Stations push an engine pallet onto its cart from the front. The pallet is only 10 mm thick, which is a thin edge for a pusher to meet. This piece gives it more height at one of two places.

Datum: a point on the pallet's top, 20 mm behind its front edge.

- M8 threads in the pallet, 16 mm to each side of the datum.
- A pull knob may stand 60 mm to one side and 25 mm further back. Its foot is 32 mm across; from 12 mm above the pallet it widens to 56 mm.
- A pallet tag may start 55 mm to one side.
- Push: up to 350 N, perhaps all on one plate.
- 480 a year.

A flat plate of 8 mm on top of the pallet raises the pushed face from 10 to 18 mm. It is 40 mm deep, so with its screws 20 mm behind the edge its front comes level with the pallet's, and the pusher meets both at once.

At 64 mm long it ends 12 mm before the knob's foot and below the widening head, and the screws can still be driven from above.

The load is small: 350 N on 64 by 8 mm is 0.7 MPa, and two M8 screws hold it. Mild steel S235 is enough. The plate is laser cut with two 9 mm holes and 3 mm corners, then tumbled and coated. It is symmetrical, so one piece serves both places.

The model, in CadQuery:

```python
"""Push plate. Flush with the pallet's front edge, for a station's pusher."""

import cadquery as cq

PLATE = 8
CLEAR = {3: 3.4, 4: 4.5, 5: 5.5, 6: 6.6, 8: 9, 10: 11}  # ISO 273 clearance holes
BUFFER_PITCH = 32
PUSH_PLATE = (64, 40, PLATE)
BOTH = (1, -1)

plate = (
    cq.Workplane("XY")
    .box(*PUSH_PLATE, centered=(True, True, False))
    .edges("|Z")
    .fillet(3)
    .faces(">Z")
    .workplane(origin=(0, 0, 0))
    .pushPoints([(s * BUFFER_PITCH / 2, 0) for s in BOTH])
    .hole(CLEAR[8])
)

result = plate
```
